- Keeps a rod seal in place inside a small gripper cylinder, and is the stop for the piston's forward stroke.
- Datum: a shoulder at the end of the 12 mm bore, against which the washer lies.
- Beyond the shoulder, a seat 8.5 mm across and 2 mm deep holds a 6 × 1.5 mm O-ring on a 5.96 mm rod. The washer closes that seat.
- On the other side, a piston collar 8 mm across strikes it with up to 90 N.
- An air port opens into the bore 1.75 mm from the shoulder and must stay free.
- A bush further on guides the rod, so the washer must not touch it.
- It is reached only from the open end of the bore and stays in for life. 500 a year.

There is no room for a circlip between port and shoulder, so the washer is glued in. Its outside is 11.94 mm, which leaves a 0.03 mm film of adhesive all round.

The thickness is 1.5 mm, 0.25 mm short of the port. The collar presses inside 8 mm while the shoulder supports only beyond 8.5 mm, so the washer works in shear: 90/(π·8.25·1.5) = 2.3 MPa.

The hole is 6.3 mm. That clears the rod by 0.17 mm a side and still covers the 1.5 mm cord, so the O-ring cannot follow the rod out of its seat.

Phosphor bronze takes the collar's repeated blows, and would not score the rod if they ever touched. The washer is turned, drilled and parted off in one chucking, with its outer edges broken 0.2 mm.

The part in build123d (millimetres):

```python
"""Seal washer."""

from build123d import *

RING_EDGE = 0.2
BORE_D = 12
ROD_D = 6
GLUE_GAP = 0.06
GRIP_WASHER_D = BORE_D - GLUE_GAP
GRIP_WASHER_BORE = ROD_D + 0.3
GRIP_WASHER_T = 1.5
UP = (Align.CENTER, Align.CENTER, Align.MIN)
outside = GRIP_WASHER_D
inside = GRIP_WASHER_BORE
length = GRIP_WASHER_T
edge = RING_EDGE

with BuildPart() as ring:
    Cylinder(outside / 2, length, align=UP)
    chamfer(ring.edges().filter_by(GeomType.CIRCLE), edge)
    Hole(inside / 2)

result = ring.part
```
